- Plain bearing for the gear pins of a small servo. Each servo has four, so 400,000 a year.
- Pin: ground hardened steel, 1.98 mm, reaching 2 mm in, less up to 0.2 mm of end play, with a 0.3 mm chamfer at its end. A 2.9 mm thrust collar turns against the bush. At three bushes it is steel, in one piece with the pin; at the fourth it is phosphor bronze, on a spur gear that turns on the pin, and this is the fastest collar.
- Seat: a 3.4 mm hole, at least 1.9 mm deep, in a glass-filled nylon boss 5.4 mm across.
- The collar must run 0.3 mm above the face of the boss and never touch the nylon.
- Worst load 90 N sideways at stall; normal running at a fraction of that, with pins up to 1,000 rpm and one collar up to 4,000.
- Greased once, -10 to 55 °C.
- The smallest reamer on hand is 2 mm.

Nylon alone would creep under a 2 mm pin, so the pin runs in metal. Free-cutting brass turns fast at 400,000 a year and runs well against hard steel with grease. The one bronze collar is a poorer match for brass, but a spur gear puts hardly any thrust on it, so grease is enough there too.

The bore is reamed to 2 mm, for 0.02 mm of play. After end play and the chamfers on pin and bore, at least 1.3 mm of it carries the pin, so the worst pressure is 90 / (2 × 1.3) = 35 MPa, at stall when nothing is turning.

A 0.3 mm flange sets the running height and takes the thrust. At 4.4 mm across it is wider than the 2.9 mm collar and stays inside the boss. It also stops the bush at the right depth when pressed.

The body is 3.435 mm for a 0.035 mm press, knurled so it can't turn in the nylon. It is 1.8 mm long, at least 0.1 mm shorter than the hole, so the flange always seats first. A chamfer at the far end starts it straight.

The part in FreeCAD (millimetres):

```python
"""Pin bush. z = 0 is the face that the gear runs on. The knurl on the body is drawn smooth."""

import FreeCAD as App
import Part
from FreeCAD import Vector

EDGE, LEAD_IN = 0.2, 0.3
PIN_BORE = 2
BUSH_D = 3.4
BUSH_L = 1.8
BUSH_FLANGE_D = 4.4
BUSH_FLANGE_T = 0.3
BUSH_GRIP = 0.035


def half_section(*points):
    """Radius and height round a turned piece."""
    corners = [Vector(r, 0, z) for r, z in points]
    return Part.Face(Part.makePolygon(corners + corners[:1]))


bore, body, top = PIN_BORE / 2, (BUSH_D + BUSH_GRIP) / 2, BUSH_FLANGE_T + BUSH_L
bush = half_section((bore + EDGE, 0), (BUSH_FLANGE_D / 2, 0), (BUSH_FLANGE_D / 2, BUSH_FLANGE_T), (body, BUSH_FLANGE_T), (body, top - LEAD_IN),
                    (body - EDGE, top), (bore, top), (bore, EDGE)).revolve(Vector(0, 0, 0), Vector(0, 0, 1), 360)

result = bush
Part.show(result)
```
